The shaft carries a disc rotor behind two bearings and a belt pulley in front of them. It turns at up to 36,400 rpm and takes 0.063 N m at stall. Distances run rearward from the front bearing's front face.

- Bearings: bore 8 mm, inner rings 10.6 mm across, from 0 to 16.6 mm including the sleeve between them. The shaft must stop the rear ring from moving back.
- Housing wall: a 12.5 mm hole from 17.0 to 19.0 mm.
- Discs: from 19.7 to 27.46 mm, with 8.00 mm holes and two flats 7.3 mm apart. They must run true and be driven positively.
- Behind them: a plain collar, 8 mm bore and 4 mm long, then a 7 mm high M6 nut tightened to 2 N m. A cap closes the space at 41.5 mm.
- Pulley: 8 mm bore, from -4.8 to -20.2 mm, with two M3 set screws at -7.7 mm, 90° apart.
- Yearly need: 400.

At this speed centring matters most, so I separate it from driving. The disc seat is ground to 7.98 mm, which lets a disc sit at most 0.01 mm off centre. Two flats, 7 mm apart, carry the torque.

The shaft is 303 stainless, turned from bar, with the flats milled and the seats and 8 mm journal ground. Behind the bearings a 10.4 mm shoulder, 0.8 mm long, touches only the inner ring. It grows to a 12 mm collar that passes the housing wall with 0.25 mm round it and gives the discs a face to clamp against.

The disc seat ends 2 mm inside the loose collar, where a 4.6 mm thread relief begins, so the nut presses on the collar and not on the shaft. At 2 N m the nut pulls with about 1.7 kN, or 100 MPa in that relief.

The pulley end is 7.97 mm so that the pulley slides on. One set screw bears on a flat 0.5 mm deep and 6 mm long.

The model, in CadQuery:

```python
"""Turbine shaft. z runs rearward; the front bearing's front face is at z = 0.52."""

import cadquery as cq

M6, M6_RELIEF_D, M6_RELIEF = 6, 4.6, 2  # shaft threads
SHEET = 1.52
SHAFT_D = 8
SHOULDER_D = 10.4
SHOULDER = 0.8
PILOT_PLAY = 0.02
SLIP, FLAT, FLAT_L = 0.03, 0.5, 6  # pulley seats
SHAFT_END_Y, SHAFT_CHAMFER = -20.3, 0.5
BOSS_L = 14.5
NOSE_L = 2
LIP = 1
RECESS = 1.5
WAVE_GAP = 0.4
HOUSING_WALL = 3.5
DISCS = 6
DISC_T = 0.91
DISC_GAP = 0.46
DISC_SEAT_AF = 7
COLLAR_D = 12
COLLAR_L = 4
THREAD_L = 10.5
DISC_CLEAR = 0.7  # in front of the stack; the wider gap behind it takes the sheets' tolerance
STACK = DISCS * DISC_T + (DISCS - 1) * DISC_GAP
HOUSING_Y = SHEET + BOSS_L
FRONT_BEARING_Y = SHEET - NOSE_L + LIP
TURBINE_JOURNAL_Y = FRONT_BEARING_Y - 1
WAVE_Y = HOUSING_Y + RECESS - WAVE_GAP
STACK_Y = HOUSING_Y + HOUSING_WALL + DISC_CLEAR
DISC_SEAT_END = STACK_Y + STACK + COLLAR_L - M6_RELIEF
TURBINE_END_Y = DISC_SEAT_END + THREAD_L
SHAFT_SPACER_L = 4.8
SET_SCREW_Z = 2.9
PULLEY_Y = FRONT_BEARING_Y - SHAFT_SPACER_L
FLAT_Y = PULLEY_Y - SET_SCREW_Z


def cylinder(d, start, end):
    return cq.Workplane("XY", origin=(0, 0, start)).circle(d / 2).extrude(end - start)


def flat(d, depth, start, end, angle=0):
    return (
        cq.Workplane("XY")
        .box(d, d, end - start, centered=(False, True, False))
        .translate((d / 2 - depth, 0, start))
        .rotate((0, 0, 0), (0, 0, 1), angle)
    )


def shaft_ends(shaft, journal_y, thread_y, end_y):
    """The pulley seat in front of a shaft and the M6 thread behind it."""
    return (
        shaft
        .union(cylinder(SHAFT_D - SLIP, SHAFT_END_Y, journal_y))
        .union(cylinder(M6_RELIEF_D, thread_y, thread_y + M6_RELIEF))
        .union(cylinder(M6, thread_y + M6_RELIEF, end_y))
        .faces("<Z or >Z").edges().chamfer(SHAFT_CHAMFER)
        .cut(flat(SHAFT_D, FLAT, FLAT_Y - FLAT_L / 2, FLAT_Y + FLAT_L / 2))
    )


shaft = (
    cylinder(SHAFT_D, TURBINE_JOURNAL_Y, WAVE_Y)  # journal for two 688 bearings
    .union(cylinder(SHOULDER_D, WAVE_Y, WAVE_Y + SHOULDER))
    .union(cylinder(COLLAR_D, WAVE_Y + SHOULDER, STACK_Y))
    .union(cylinder(SHAFT_D - PILOT_PLAY, STACK_Y, DISC_SEAT_END))
)
shaft = shaft_ends(shaft, TURBINE_JOURNAL_Y, DISC_SEAT_END, TURBINE_END_Y)
for side in (0, 180):
    shaft = shaft.cut(flat(SHAFT_D, (SHAFT_D - DISC_SEAT_AF) / 2, STACK_Y, DISC_SEAT_END, side))

result = shaft
```
